A pallet rides on two steel lift decks and must not slide when the cart brakes. This is the surface between deck and pallet. Datum: the deck's outer edge and mid length; x inward, y along.
- Free area of the deck: x 0 to 102, y ±498, bordered by a thin sheet.
- The steel runner bears from x 0 to 39 along the whole length, with 7.4 kN.
- Braking reaches 1.5 m/s².
- Flush countersunk M8 screws at x 21.5, y ±180, ±222 and ±264 must stay reachable.
- M8 button heads, 14 mm wide and 4.4 mm high, stand at x 92, y ±448 and ±488.
- Oily dust; 200 a year.

Braking at 1.5 m/s² needs a friction of only 0.15, but steel on oily steel can't promise it. NBR can, and it stands oil. It is cut from 5 mm sheet, so there is no mould to pay for, and glued down flat.

The strip is 84 x 980 mm. It starts at the deck's outer edge, because the runner covers only the first 39 mm. Less the screw holes, that leaves about 36,700 mm² under load: 7,400 N gives 0.2 MPa, so the rubber hardly squashes. The extra width holds a pallet that is set down off centre.

Six 18 mm holes leave the countersunk screws reachable without peeling the strip. At the button heads the same cutter circle takes a 1 mm bite from the inner edge. At 5 mm the rubber stands higher than these heads.

The part in FreeCAD (millimetres):

```python
"""Grip strip. The origin is the middle of its underside; x points outward, so the deck's outer edge lies at x = 42.

HALF_W, BLOCK_X, POST_X and STRIP_X count from the cart's middle.
"""

import FreeCAD as App
import Part
from FreeCAD import Vector

CSK_D = {8: 18, 10: 22.8}  # ISO 10642
HALF_W = 510
CHAIN_10B = dict(pitch=15.875, roller=10.16, inside=9.65, plate=14.7, width=19.6, tooth=9.1, teeth=21)  # ISO 606
LIFT_Y = 14 * CHAIN_10B["pitch"]
BLOCK_X = 488.5
BLOCK_HOLES = (-42, 0, 42)
STRIP_W, STRIP_L, STRIP_T = 84, 980, 5  # load strips, out to the decks' edges; 39 of each lies under a runner
POST_X = 418
POST_Y = 468
POST_HOLES = (-20, 20)
STRIP_X = HALF_W - STRIP_W / 2
SIDES = (-1, 1)
BLOCK_SCREWS = [(BLOCK_X, s * LIFT_Y + y) for s in SIDES for y in BLOCK_HOLES]
POST_SCREWS = [(POST_X, s * POST_Y + y) for s in SIDES for y in POST_HOLES]

strip = Part.makeBox(STRIP_W, STRIP_L, STRIP_T, Vector(-STRIP_W / 2, -STRIP_L / 2, 0))
strip = strip.makeFillet(6, [e for e in strip.Edges if e.BoundBox.ZLength > STRIP_T / 2])
holes = [
    Part.makeCylinder(CSK_D[8] / 2, STRIP_T + 2, Vector(x - STRIP_X, y, -1))
    for x, y in BLOCK_SCREWS + POST_SCREWS
]
strip = strip.cut(holes)

result = strip
Part.show(result)
```
